Grease from a planetary stage must not reach the motor and circuit board behind it. This part closes the stage's rear. All z values run backward from the outer face of the module's front plate.

- Fixed aluminium boss: ends at z 19.5, bore 73 mm, outside 81.9 mm; four 8 mm slots cut through its end. The steel ring gear's dogs stand in these slots up to z 19.3, with the same 73 mm bore.
- Stator stack round the boss: ends at z 19.27. Its winding starts at 91 mm diameter and bulges to z 21.6.
- Planet carrier, turning at up to 150 rpm: 67 mm outside, 24 mm bore, rear face at z 20.2.
- Rotor hub, turning at up to 900 rpm: 19.5 mm diameter, from z 18 backward.
- Rotor web: front face at z 22.6.
- No load but the grease; surroundings up to 110 °C.
- Needed: 500 a year.

Only 2.4 mm lies between the carrier's rear face and the rotor's web, so the cover's web is 1 mm thick, at z 20.7 to 21.7. That leaves 0.5 mm in front and 0.9 mm behind.

A rubbing seal would add drag at 900 rpm. I use a gap seal instead: a 20 mm bore leaves 0.25 mm round the hub. A collar, 22.4 mm outside, lengthens the gap to 3.5 mm. It reaches into the carrier's bore with 0.8 mm to spare, so grease that has got behind the carrier has to turn back on itself to get out. Grease at the sun gear can go straight into the gap, and only the gap's narrowness and length hold it there, so the stage needs a stiff grease that bleeds little oil at 110 °C.

The pilot is 72.96 mm and centres the cover in the boss. It is turned in the same chucking as the gap seal, so the gap stays even. The 83 mm flange covers the four slots and is bedded in sealant. 6061 suits the boss, since both grow alike when hot. The steel dogs grow less: from 20 to 110 °C the pilot gains 0.08 mm on them, twice its play of 0.04 mm, and wedges between them. So it must be turned to 72.9 mm, not to 72.96 mm as drawn; the gap round the hub then still keeps 0.2 mm at its narrowest.

The model, in CadQuery:

```python
"""Gear cover."""

import cadquery as cq

LEAD_IN = 0.3
SLIP = 0.04  # play of a pilot, off the shaft
DOG_BORE = 73
BOSS_END = 19.5
COVER_OD, COVER_Z, COVER_T, COVER_FRONT, COVER_ROOM, COVER_COLLAR, COVER_GAP = 83, 20.7, 1, 18.2, 70, 22.4, 0.25
ROTOR_HUB_D = 19.5

bore, pilot, back = ROTOR_HUB_D / 2 + COVER_GAP, (DOG_BORE - SLIP) / 2, COVER_Z + COVER_T
cover = (
    cq.Workplane("XZ")
    .polyline([
        (bore, COVER_FRONT),
        (COVER_COLLAR / 2, COVER_FRONT),
        (COVER_COLLAR / 2, COVER_Z),
        (COVER_ROOM / 2, COVER_Z),
        (COVER_ROOM / 2, COVER_FRONT),
        (pilot - LEAD_IN, COVER_FRONT),
        (pilot, COVER_FRONT + LEAD_IN),
        (pilot, BOSS_END),
        (COVER_OD / 2, BOSS_END),
        (COVER_OD / 2, back - LEAD_IN),
        (COVER_OD / 2 - LEAD_IN, back),
        (bore + LEAD_IN, back),
        (bore, back - LEAD_IN),
    ])
    .close()
    .revolve(360, (0, 0, 0), (0, 1, 0))
)

result = cover
```
